- **Job:** joins a levelling foot to a base beam of a floor-standing vacuum machine. There is one at each corner, so 80 are needed a year.
- **Beam:** steel hollow section, 100 mm wide and 160 mm high, with 5 mm walls. Upright 60.2 mm holes pass through its top and bottom walls, 35 mm from its end.
- **Foot:** an M36 x 4 stud enters from below, runs right through and stands 35 mm above the beam. It is turned by a socket in its top end, then locked there by a thin nut, 55 mm across flats.
- **Load:** the machine is taken as 3.9 t, its separate chiller included. On an uneven floor two feet may carry it all: 3900 × 9.81 / 2 = 19.1 kN each.
- **Surroundings:** dry factory hall.

The foot's thread must carry 19.1 kN, but a 5 mm beam wall would hold only 5 / 4 = 1.25 turns. A separate boss gives it depth.

- **Make:** turned from S235 hollow bar, which welds to the beam, and threaded.
- **Body:** 60 mm across, to slip into the 60.2 mm holes, and 160 mm long, so it ends flush with both walls. It ties them together, and the lock nut presses on solid steel instead of squeezing the hollow beam.
- **Thread:** M36 over the lowest 50 mm, or 12.5 turns. Taking half of that depth as metal, shear is 19,100 / (π × 36 × 50 × 0.5) = 7 MPa.
- **Upper bore:** 38 mm clears the stud by 1 mm all round. The top nut can therefore stretch the stud and take the play out of the thread.
- **Ends:** 3 mm outside chamfers make room for the welds.

CAD program (FreeCAD, mm):

```python
"""Foot boss."""

import FreeCAD as App
import Part
from FreeCAD import Vector

BEAM_H = 160
FOOT_STUD = 36
BOSS_D = 60
BOSS_BORE = 38
BOSS_THREAD = 50


boss = Part.makeCylinder(BOSS_D / 2, BEAM_H)
rims = [e for e in boss.Edges if isinstance(e.Curve, Part.Circle)]
boss = boss.makeChamfer(3, rims)  # takes the weld

boss = boss.cut(Part.makeCylinder(FOOT_STUD / 2, BEAM_H))
boss = boss.cut(Part.makeCylinder(BOSS_BORE / 2, BEAM_H - BOSS_THREAD, Vector(0, 0, BOSS_THREAD)))

result = boss
Part.show(result)
```
